- A cross shaft that holds two rod eyes, one on each side of a robot's leg part. The same piece serves in the shin and at the heel.
- Datum: mid-plane of the leg part, which has a 14 mm reamed hole, 24 long in the shin and 20 at the heel.
- Eyes: 8 mm bore, 12 wide, centred 25 from the datum on each side. Their mouths are relieved by 1 mm.
- In the shin the eyes turn on the shaft, at the heel on balls of their own; the shaft stays fixed in the leg.
- Worst load: 3,900 N on each eye, reversing.
- The eyes must come off for service.
- 400 a year, used indoors.

The eye's bore fixes the stub at 8 mm, so strength has to come from a short lever and good steel. The 14.05 mm middle is pressed into the leg and runs right up to the eyes, with its shoulders 19 mm from the centre. That leaves a lever of only 6 mm: 3,900 × 6 = 23.4 N m, or 470 MPa in a 7.98 mm stub.

42CrMo4 tempered to 40 HRC stands that as a peak, but its fatigue life needs a test. A 1 mm fillet at the stub's root eases the notch, and the relieved mouths of the eyes clear it.

The axle is turned from bar in two set-ups, 66.6 long. A groove for an E-clip on each stub leaves the eye 0.1 mm of end play and lets it be taken off without pressing out the shaft.

The part in build123d (millimetres):

```python
"""Ankle axle. Pressed into a link, it carries a rod end on each side; root is the fillet at the foot of each stub."""

from typing import NamedTuple
from build123d import *

Z = Vector(0, 0, 1)
LEAD_IN = 0.5
PRESS = 0.05
LIGHT_PRESS = 0.03
END_PLAY = 0.1
PIN_PLAY = 0.02
CLIPS = {3: (2.3, 6, 0.6), 5: (4, 9, 0.7), 8: (6, 12, 0.7), 12: (9, 18.5, 1.1)}  # DIN 6799 by shaft: groove, outside, thickness


class Eye(NamedTuple):
    """A rod end: bushed where its strut swings in one plane, spherical where it swivels."""
    pin: float
    outside: float
    ring: float
    ball: float
    wide: float
    neck: float
    thread: float

    slot = property(lambda e: e.wide / 2 + END_PLAY)
    cell = property(lambda e: 2.4 * e.thread)


class Strut(NamedTuple):
    """A roller-screw strut along z, measured from its rear eye."""
    name: str
    eye: Eye
    closed: float
    stroke: float
    lead: float
    thrust: float
    tail: float
    collar: float
    thread: float
    body: float
    slim: float
    nose: float
    journal: float
    bore: float
    rollers: float
    rod: float
    rear_bearing: tuple
    front_bearing: tuple
    stator: float
    rotor: float
    stack: float
    cable: float
    spanner: tuple
    flat: float = 0
    fins: int = 0

    floor = property(lambda s: s.tail + s.eye.thread)
    nut_at = property(lambda s: s.floor + 3)
    bearing_at = property(lambda s: s.nut_at + 6)
    shoulder = property(lambda s: s.bearing_at + s.rear_bearing[1])
    motor = property(lambda s: s.shoulder + s.cable + 2)
    motor_end = property(lambda s: s.motor + s.stack)
    leads = property(lambda s: (s.shoulder + s.motor) / 2)
    nut_end = property(lambda s: s.nut_at + s.stroke + s.rollers)
    end = property(lambda s: s.nut_end + 1 + s.nose)
    outlet = property(lambda s: s.journal / 2 + 2.6)
    grooves = property(lambda s: [s.motor + k * (FIN_GAP + FIN_T) for k in range(s.fins)])


FIN_GAP = 3
FIN_T = 1.5
LIMB = Strut("Limb", Eye(8, 22, 6, 16, 12, 17, 8), closed=134, stroke=56, lead=1.5, thrust=3900, tail=17, collar=48, thread=44, body=42, slim=32, nose=9,
             journal=20, bore=16.5, rollers=18, rod=12, rear_bearing=(42, 8), front_bearing=(27, 4), stator=38, rotor=27, stack=46, cable=4, spanner=(34, 4), fins=10)
CALF_Y = 25
AXLE_D = 14
AXLE_FILLET = 1


def outline(*corners):
    """A polygon through (u, v), or (u, v, radius) where the corner is rounded."""
    with BuildSketch() as sketch:
        Polygon(*[corner[:2] for corner in corners], align=None)
        for u, v, radius in (corner for corner in corners if len(corner) > 2 and corner[2]):
            fillet(sketch.vertices().sort_by_distance((u, v, 0))[0], radius)
    return sketch.sketch


def half_section(*corners):
    """The half section of a round part, through (diameter, z), or (diameter, z, chamfer)."""
    spots, points = [Vector(corner[0] / 2, corner[1]) for corner in corners], []
    for k, (corner, spot) in enumerate(zip(corners, spots)):
        neighbours = (spots[k - 1], spots[(k + 1) % len(spots)])
        points += [spot + (other - spot).normalized() * corner[2] for other in neighbours] if len(corner) > 2 and corner[2] else [spot]
    return Plane.XZ * outline(*[(point.X, point.Y) for point in points])


def turn(*corners, at=(0, 0, 0), way=Z, mode=Mode.ADD):
    revolve(Plane(at, z_dir=way) * half_section(*corners), Axis(at, way), mode=mode)


def clip_end(d, at):
    """The half section of a pin's end, from its clip groove on."""
    groove, _, thick = CLIPS[round(d)]
    end = at + thick + 1.5
    return [(d, at), (groove, at), (groove, at + thick + 0.05), (d, at + thick + 0.05), (d, end, LEAD_IN), (0, end)]


def both_ends(end):
    return [*[(corner[0], -corner[1], *corner[2:]) for corner in end[::-1]], *end]


d = AXLE_D
eye = LIMB.eye
y = CALF_Y
root = AXLE_FILLET

stub, shoulder = eye.pin - PIN_PLAY, y - eye.wide / 2
with BuildPart() as axle:
    turn(*both_ends([(d + (PRESS if d > 10 else LIGHT_PRESS), shoulder, LEAD_IN), (stub, shoulder), *clip_end(stub, y + eye.slot)]))
    if root:
        fillet(axle.edges().filter_by(GeomType.CIRCLE).filter_by_position(Axis.Z, -y, y).sort_by(SortBy.RADIUS)[:2], root)

result = axle.part
```
